Along both edges of a submersible's aluminium walkway runs a 20 mm aluminium hand and lashing rail, its centre 30 mm above the deck and 25 mm in from the deck's edge. Small supports, up to 1 m apart, have to join rail to deck; a deck hand may pull on one with 1.5 kN in any direction, fingers and ropes pass over it, and everything is wet with salt water. Fourteen are needed a year.

Rail and deck are aluminium, so the support is too, and all three can be welded together without a joint that corrodes. It is cut from 12 mm 5052-H32 plate and stands across the rail.

The rail passes through a 20.2 mm hole with 12 mm of metal round it. That closed eye holds it upward as well as sideways, and keeps it in line while it is welded. From the eye, 44 mm across, the sides spread to a 50 mm foot, which ends flush with the deck's edge. The rounded top leaves no corner in the outline for a rope to catch. Deburring the edges round both faces by hand, 0.2 to 0.5 mm, would spare fingers, but a taut rope would still chafe on them: along top and sides they are rounded to 2 mm before the support is welded on. At the foot and round the hole, where the welds go, they stay square.

The worst pull is along the rail, across the thin way of the plate: 1500 × 30 / (50 × 12² / 6) = 38 MPa at the foot. That is bearable even in metal softened by the weld, and the neighbouring supports share it through the rail.

The part in build123d (millimetres):

```python
"""Rail cleat. The origin is on the rail's centre line, 30 above the deck; Y is up, and Z runs along the rail."""

import math
from build123d import *

SEAM = 0.1
DECK_RAIL_D = 20
DECK_RAIL_UP = 30
CLEAT_T = 12
EDGE_R = 2  # for taut ropes


def polar(radius, angle, about=(0, 0)):
    return about[0] + radius * math.cos(math.radians(angle)), about[1] + radius * math.sin(math.radians(angle))


def pierce(points, d):
    with Locations(*points):
        Circle(d / 2, mode=Mode.SUBTRACT)


def link(circles):
    """The outline that wraps the circles (centre, radius), given anticlockwise."""
    ways = []
    for (a, ra), (b, rb) in zip(circles, circles[1:] + circles[:1]):
        ways.append(math.degrees(math.atan2(b[1] - a[1], b[0] - a[0]) - math.acos((ra - rb) / math.dist(a, b))))
    with BuildLine() as outline:
        for k, (centre, radius) in enumerate(circles):
            after, reach = circles[(k + 1) % len(circles)]
            if radius:
                CenterArc(centre, radius, ways[k - 1], (ways[k] - ways[k - 1]) % 360)
            Line(polar(radius, ways[k], centre), polar(reach, ways[k], after))
    make_face(outline.edges())


with BuildPart() as cleat:
    with BuildSketch():
        link([((0, 0), 22), ((-25, -DECK_RAIL_UP), 0), ((25, -DECK_RAIL_UP), 0)])
        pierce([(0, 0)], DECK_RAIL_D + 2 * SEAM)
    extrude(amount=CLEAT_T)
    # Top and sides on both faces; the foot, which is the lowest edge, and the eye stay square for their welds
    fillet([edge for face in cleat.faces().filter_by(Axis.Z) for edge in face.outer_wire().edges().sort_by(Axis.Y)[1:]], EDGE_R)

result = cleat.part
```
